A toy is switched on from underneath. The switch sits inside, and a finger needs something to press.

Heights are from the underside of the base, upward; the table is 2 mm below it.

- Hole through the base: 4.5 mm across up to 1.6 mm, then 5.5 mm across up to the switch's body at 6.6 mm.
- Round the hole, the underside is dished 0.7 mm deep and 8.4 mm wide for the fingertip.
- Switch plunger: 2.4 mm across, its end at 2.0 mm when off. It moves up by 1.5 mm and latches.
- The button moves with the plunger, never touches the table, and leaves the full travel free.
- It must not come out through the base, since a small child could swallow it.
- Only a finger's push loads it.

Quantity: 100,000 a year.

A stepped pin answers most of this. The tip, 4.2 mm across, passes through the hole; the body behind it is 5.2 mm and can't. Even if the button came off the plunger, the shoulder would keep it inside.

The pin is 5.8 mm long. When off, its tip stands 1.2 mm below the base, 0.8 mm clear of the table. Pressed fully it ends 0.3 mm inside the underside, where the dish lets the finger follow. Its inner end then still has 0.5 mm to the switch's body.

It is moulded in ABS. A plain bore would have to match the plunger closely, so the 2.6 mm deep socket has six small ribs that give way by about 0.03 mm each and grip it. A cone at the mouth leads the plunger in. A narrower hole goes on below the socket, so that the tip isn't a thick lump, and the pressed end is rounded by 0.5 mm.

The model, in build123d:

```python
"""Button. Six crush ribs grip the switch's plunger, and its shoulder keeps it inside the base.

z runs upward from the pressed end, which is 1.2 mm below the underside of the base when off.
"""

import math
from build123d import *

DRAFT = 0.6
TAPER = math.tan(math.radians(DRAFT))
PLUNGER_D = 2.4
PLUNGER_IN = 2.6
BUTTON_D = 5.2
BUTTON_TIP_D = 4.2
BUTTON_TIP_L = 3
BUTTON_H = 5.8
CUT = Mode.SUBTRACT


def cone(at, way, d, length, end=None):
    """A round boss or pin that starts at d and narrows by the draft, or runs to the diameter end."""
    end = d - 2 * TAPER * length if end is None else end
    plane = Plane(at, z_dir=way)
    return Solid.make_cylinder(d / 2, length, plane) if end == d else Solid.make_cone(d / 2, end / 2, length, plane)


with BuildPart() as button:
    add(cone((0, 0, BUTTON_H), (0, 0, -1), BUTTON_D, BUTTON_H - BUTTON_TIP_L))
    add(cone((0, 0, BUTTON_TIP_L), (0, 0, -1), BUTTON_TIP_D, BUTTON_TIP_L))
    fillet(button.edges().sort_by(Axis.Z)[0], 0.5)
    add(cone((0, 0, BUTTON_H), (0, 0, -1), PLUNGER_D - 0.8, BUTTON_H - 1.4), mode=CUT)
    with BuildSketch(Plane.XY.offset(BUTTON_H)):
        Circle(PLUNGER_D / 2 + 0.15)
        with PolarLocations(PLUNGER_D / 2 + 0.37, 6):
            Circle(0.4, mode=CUT)
    extrude(amount=-PLUNGER_IN, mode=CUT)
    add(cone((0, 0, BUTTON_H), (0, 0, -1), PLUNGER_D + 0.7, 0.5, PLUNGER_D - 0.2), mode=CUT)

result = button.part
```
